In a small centrifuge the motor hangs below a carrier, which itself stands on three soft mounts. Design the carrier. Datum: motor axis; mm.

- Motor: 80 across, with a flat top face and a 30 mm nose that passes up through the carrier. It has four M4 threads on a 56 mm circle, at 45, 135, 225 and 315 degrees.
- Mounts: rubber, 20 across, each with an M6 stud pointing up, at radius 54 and at 30, 150 and 270 degrees.
- Motor, rotor and tubes weigh about 2.9 kg together and turn at up to 4,000 rpm. The carrier must not add noticeable spring of its own.
- A rubber hood surrounds it at radius 69. The drive sways by a few millimetres as it runs up.
- Dry and indoors; 4,000 a year.

Motor and mounts can both meet its underside in one plane, so a flat plate is enough. It is laser cut from 3 mm S235 steel, tumbled to take off the edges and zinc plated.

A disc 84 mm across backs the motor's whole face. Three lobes, 20 mm wide like the mounts, run out to the studs and end at a radius of 64 mm. That leaves 5 mm to the hood for sway, where a full disc of the same radius would only add weight.

Each lobe carries about 9.5 N at 12 mm from the disc. On a 20 × 3 mm section that is 9.5 × 12 / 30 = 4 MPa, so strength is no issue and the plate is very stiff beside the rubber.

The centre hole is 31 mm, 0.5 mm clear around the nose. Screw holes are 4.5 mm and stud holes 6.6 mm, so the parts go together without force.

CAD program (OpenSCAD, mm):

```openscad
// Motor plate.

$fn = 180;

PLATE_T = 3;
MOUNT_R = 54;
LOBE_R = 10;
MOTOR_D = 80;
MOTOR_PCD = 56;
PLATE_HOLE = 31;
eps = 0.01;

function polar(r, angle) = [r * cos(angle), r * sin(angle)];

MOUNTS = [for (a = [30, 150, 270]) polar(MOUNT_R, a)];
MOTOR_SCREWS = [for (a = [45, 135, 225, 315]) polar(MOTOR_PCD / 2, a)];

module outline() {
    circle(d = MOTOR_D + 4);
    for (mount = MOUNTS)
        hull() {
            circle(r = LOBE_R);
            translate(mount) circle(r = LOBE_R);
        }
}

module holes(places, d) {
    for (p = places)
        translate([p[0], p[1], -eps])
            cylinder(d = d, h = PLATE_T + 2 * eps);
}

module plate() {
    difference() {
        linear_extrude(height = PLATE_T) outline();
        holes([[0, 0]], PLATE_HOLE);
        holes(MOUNTS, 6.6);
        holes(MOTOR_SCREWS, 4.5);
    }
}

plate();
```
